In a robot thumb, a 4 mm lead screw runs in a ball bearing with a thrust bearing above it. Something between the two must pass the thrust down and also keep the ball bearing in its seat. Heights count from the ball bearing's upper face.

- Ball bearing: 9 mm outside. Its outer ring's face runs from 7.4 mm diameter outward; its turning inner ring is 5.6 mm across.
- Thrust bearing above: fixed washer with a 4.2 mm bore, 9 mm outside.
- The housing round them has a 9 mm bore, crossed by a slot 3.6 mm wide and open to both flanks, which are 13.2 mm apart. The slot's roof is at 0.65 mm.
- Load: about 170 N downward when the thumb is forced open, and 88 N upward when the drive opens it.
- 500 a year.

Thrust changes direction here, so the piece is a washer one way and a retainer the other. I make it a flat ring with two ears that reach into the housing's slot.

The ring is 8.8 mm across with a 7 mm bore. It bears on the ball bearing's outer ring alone and stays clear of the turning inner one. At 0.6 mm thick it has 0.05 mm of play under the slot's roof.

The ears span 12.8 mm, just inside the flanks, and are 3.2 mm wide. When the drive opens the thumb each ear holds 44 N. If that acts near the ear's tip, 1.5 mm beyond the bearing's edge, it bends the ear with some 350 MPa. The same 66 N mm run on through the ring's two sides, each only 0.9 mm wide, and bend them midway between the ears with some 610 MPa. Beside the ears they mostly twist the sides: 390 MPa of shear and 290 MPa of bending there equal some 730 MPa of plain tension, the most in the piece. Hard-rolled 301 yields at 750 MPa or more, so it stays flat where soft sheet would not. That leaves little to spare, but an ear that bends comes away from the roof at its tip, so its load moves in toward the bearing and the stress falls.

The shape is a plain outline, so it is laser-cut from strip, with 0.3 mm radii at the ears' corners and roots.

CAD program (build123d, mm):

```python
"""Thrust ring."""

from build123d import *

BEARING_D = 9
THRUST_RING_H = 0.6
RING_EAR_W = 3.2
RING_EAR_REACH = 6.4
RING_EAR_R = 0.3
THRUST_RING_D, THRUST_RING_BORE = BEARING_D - 0.2, 7

with BuildPart() as part:
    with BuildSketch() as plan:
        Circle(THRUST_RING_D / 2)
        Rectangle(2 * RING_EAR_REACH, RING_EAR_W)
        fillet(plan.vertices(), RING_EAR_R)
        Circle(THRUST_RING_BORE / 2, mode=Mode.SUBTRACT)
    extrude(amount=THRUST_RING_H)

result = part.part
```
